Fingers must not reach the impeller through the flat front of its intake. Design the screen for that front; separate hoops close the sides.

Everything is concentric. In the middle is a fixed motor body, 130 in diameter with a 5 mm rounded edge. Heights are from the plane under the arms of the motor's bracket, in which the motor's front face also lies. Outside is the last hoop, of 3 mm wire on a radius of 146.5, its centre 4.2 below that plane. The bracket has four arms, 40 wide and 90° apart, and the screen can be tacked to their undersides. No opening may exceed 8 mm, to ISO 13857. The fan draws 730 m³/h through here, so block as little as you can. 300 a year.

A single wire wound as a flat spiral fills the ring between motor and hoop with no joints except tacks to the four arms. Perforated sheet would also keep fingers out. With 8 mm holes staggered 10 apart it blocks 42% of the intake, about the same as the spiral's 43%, but the sharp edges of its holes resist the air more than round wire does.

The wire is 3 mm mild steel. Turns are 7 apart, which leaves gaps of 4, half of what is allowed, so the wires may spread a little between two arms and still pass.

The spiral is made of 22 half turns whose radius grows by 3.5 each time, from 68 to 141.5, about two centres 3.5 apart. A roller can bend that in steps of constant radius. It starts close to the motor's rounded edge. The widest openings are where the spiral begins and ends: about 7.2 to the motor and 7.6 to the hoop, both under 8. The wire is about 7.2 m long. It is powder coated once it has been welded to the bracket.

The part in CadQuery (millimetres):

```python
"""Guard coil. A flat spiral of half turns under the bracket's arms, from the motor to the last hoop. No gap is over 8 wide, to ISO 13857.
z = 0 is the middle of the wire, 1.5 below the plane under the arms."""

import cadquery as cq

GUARD_WIRE = 3
GUARD_PITCH = 7
GUARD_COIL = (68, 22)
GUARD_RADII = [GUARD_COIL[0] + k * GUARD_PITCH / 2 for k in range(GUARD_COIL[1])]
GUARD_START = (GUARD_RADII[0] - GUARD_PITCH / 4, 0, 0)

path = cq.Workplane("XY").moveTo(GUARD_START[0], GUARD_START[1])
for k, radius in enumerate(GUARD_RADII):
    side = (-1) ** (k + 1)
    center = side * GUARD_PITCH / 4
    path = path.threePointArc((center, -side * radius), (center + side * radius, 0))
path = path.wire()

result = cq.Workplane("XZ", origin=GUARD_START).circle(GUARD_WIRE / 2).sweep(path)
```
